A servo's case, open at the bottom, needs a cover that shields the circuit board yet lets the owner reach a 3 mm trimmer. Taking the middle of the base as datum, the case above is 20.0 x 40.4 mm at a seam 2.2 mm up, with a 0.4 mm rim round a recess 0.6 mm deep; four 2 mm screws on 15.4 x 36 mm have heads 3.8 mm across and 1.7 mm high; the trimmer faces down at x -5.4, y 12.2, 1.8 mm up; solder tags reach down to 2.0 mm; and a soft grommet with a 6.2 x 3.5 mm neck leaves at the +y end, centred 3 mm up. The servo is tilted into a 41 x 20.5 mm hole in 3 mm plate, +y end first, and nothing may stand below the base; make 20,000 a year.

What shapes this cover is what must pass it: screw heads, a screwdriver, the lead and the edge of a panel. It is a shallow tray in PA6-GF30, injection moulded and parted at the seam.

The floor is 1 mm thick, which leaves 1 mm under the solder tags. A 2.8 mm hole below the trimmer admits a small screwdriver; it stays open, so some dust can enter. Corner notches 1.8 mm deep sink the screw heads and leave 1 mm of plastic under each to clamp.

A tongue 0.6 mm high enters the case's recess with 0.08 mm of play a side and laps the seam. The lower half of the grommet's notch is cut in the +y wall, so closing the cover squeezes the grommet.

The far lower edge has a 1.2 mm bevel, since that edge swings past the panel last. A wedge inside keeps the wall from thinning there.

CAD program (FreeCAD, mm):

```python
"""Bottom cover."""

import math
import FreeCAD as App
import Part
from FreeCAD import Vector

CASE_W, CASE_L, CASE_R = 19.6, 40.0, 1.5  # at the upper seam; the draft brings the foot to 20 x 40.4
DRAFT, STEP_DRAFT, LIP_DRAFT = 0.5, 1.0, 2.0
WALL = 1.0
MID_WALL = 1.0
LAP, RIM, LAP_PLAY = 0.6, 0.4, 0.08  # lapped seams: height, outer rim, play a side
SCREW_X = 7.7
SCREW_Y = 18.0
SCREW_HOLE = 2.2
HEAD_ROOM_R, HEAD_ROOM_H = 2.2, 1.8  # corner notches for the screw heads
INSIDE_R = 0.3
HEEL = 1.2  # bevel under the far end, which swings into a 41 x 20.5 servo cut-out after the lead
COVER_H = 2.8
DECK_Z = 23.0
FOOT_SEAM, TOP_SEAM = COVER_H - LAP, DECK_Z + LAP
EDGE_R = 0.5
POT_X, POT_Y, TRIM_HOLE = -5.4, 12.2, 2.8
LEAD_Z = 3.0
NECK_W = 6.2
NECK_H = 3.2


def lean(height, angle=DRAFT):
    """How far a drafted wall leans over a height."""
    return height * math.tan(math.radians(angle))


def drafted(outline, z, height, angle):
    """A prism whose sides lean in from the outline at z by a draft angle; a negative height goes down.

    The outline lists its square corners anticlockwise, each as (x, y, radius).
    """
    rise = Vector(0, 0, height)
    faces = []
    arcs = []
    for i, (x, y, r) in enumerate(outline):
        before, after = outline[i - 1], outline[(i + 1) % len(outline)]
        corner = Vector(x, y, z)
        back = (Vector(before[0], before[1], z) - corner).normalize()
        ahead = (Vector(after[0], after[1], z) - corner).normalize()
        turn = ahead.cross(back).z  # 1 at an outward corner, -1 at an inward one
        centre = corner + (back + ahead) * r
        ends = []
        for c, radius in ((centre, r), (centre + rise, r - turn * lean(abs(height), angle))):
            middle = c - (back + ahead) * (radius / math.sqrt(2))
            ends.append((c - ahead * radius, middle, c - back * radius))
        arcs.append(ends)
        slope = Part.makeLine(ends[0][0], ends[1][0])
        faces.append(slope.revolve(centre, Vector(0, 0, turn), 90))

    rims = ([], [])
    for this, following in zip(arcs, arcs[1:] + arcs[:1]):
        a, b = this[0][2], following[0][0]
        c, d = following[1][0], this[1][2]
        faces.append(Part.Face(Part.makePolygon([a, b, c, d, a])))
        for k in (0, 1):
            rims[k].append(Part.Arc(*this[k]).toShape())
            rims[k].append(Part.makeLine(this[k][2], following[k][0]))
    for rim in rims:
        faces.append(Part.Face(Part.Wire(rim)))
    shell = Part.makeShell(faces)
    if shell.Volume < 0:  # the faces look inwards
        shell.reverse()
    return Part.makeSolid(shell)


def rim_at(shape, z):
    """The edges that lie level at a height."""
    return [e for e in shape.Edges if all(abs(v.Z - z) < 1e-4 for v in e.Vertexes)]


def rounded_rectangle(width, length, r):
    x, y = width / 2, length / 2
    return [(x, y, r), (-x, y, r), (-x, -y, r), (x, -y, r)]


def case_outline(grown):
    """The plan of the case, grown or shrunk by so much a side."""
    return rounded_rectangle(CASE_W + 2 * grown, CASE_L + 2 * grown, CASE_R + grown)


def room_outline(grown, post_r):
    """The plan inside the walls, less the four corner posts."""
    x, y = CASE_W / 2 + grown, CASE_L / 2 + grown
    px, py = SCREW_X - post_r, SCREW_Y - post_r
    return [
        (x, -py, EDGE_R), (x, py, EDGE_R), (px, py, post_r),
        (px, y, EDGE_R), (-px, y, EDGE_R), (-px, py, post_r),
        (-x, py, EDGE_R), (-x, -py, EDGE_R), (-px, -py, post_r),
        (-px, -y, EDGE_R), (px, -y, EDGE_R), (px, -py, post_r),
    ]


def heel(y, z, size):
    """A wedge across the case, with its square corner at the far end."""
    profile = Part.makePolygon([
        Vector(-CASE_W, y - size, z),
        Vector(-CASE_W, y + size, z),
        Vector(-CASE_W, y - size, z + 2 * size),
        Vector(-CASE_W, y - size, z),
    ])
    return Part.Face(profile).extrude(Vector(2 * CASE_W, 0, 0))


def cover_room():
    """The hollow of the bottom cover, with the trimmer's hole and the lower half of the grommet's notch."""
    at_foot = lean(TOP_SEAM - FOOT_SEAM)
    room = drafted(room_outline(at_foot - MID_WALL, HEAD_ROOM_R + WALL), COVER_H, WALL - COVER_H, STEP_DRAFT)
    room = room.makeFillet(INSIDE_R / 2, rim_at(room, WALL))
    room = room.cut(heel(MID_WALL - CASE_L / 2 - at_foot, WALL, HEEL / 2))
    trimmer = Part.makeCylinder(TRIM_HOLE / 2, WALL, Vector(POT_X, POT_Y, 0))
    depth = 2 * WALL + MID_WALL
    neck = Part.makeBox(NECK_W, depth, 2 * NECK_H,
                        Vector(-NECK_W / 2, CASE_L / 2 + WALL - depth, LEAD_Z - NECK_H / 2))
    neck = neck.makeFillet(EDGE_R, [e for e in neck.Edges if abs(e.BoundBox.YLength - depth) < 0.01])
    return room.multiFuse([trimmer, neck]).removeSplitter()


at_foot = lean(TOP_SEAM - FOOT_SEAM)
cover = drafted(case_outline(at_foot), FOOT_SEAM, -FOOT_SEAM, STEP_DRAFT)
cover = cover.makeFillet(EDGE_R, rim_at(cover, 0))
cover = cover.cut(heel(-CASE_L / 2 - at_foot, 0, HEEL))
cover = cover.fuse(drafted(case_outline(at_foot - RIM - LAP_PLAY), FOOT_SEAM, LAP, LIP_DRAFT)).removeSplitter()

# corner notches for the screw heads
notch = drafted(rounded_rectangle(4 * HEAD_ROOM_R, 4 * HEAD_ROOM_R, HEAD_ROOM_R), 0, HEAD_ROOM_H, STEP_DRAFT)
for sx in (-1, 1):
    for sy in (-1, 1):
        cover = cover.cut(notch.translated(Vector(sx * (SCREW_X + HEAD_ROOM_R), sy * (SCREW_Y + HEAD_ROOM_R), 0)))
        cover = cover.cut(Part.makeCylinder(SCREW_HOLE / 2, COVER_H + 2, Vector(sx * SCREW_X, sy * SCREW_Y, -1)))
cover = cover.cut(cover_room())

result = cover.removeSplitter()
Part.show(result)
```
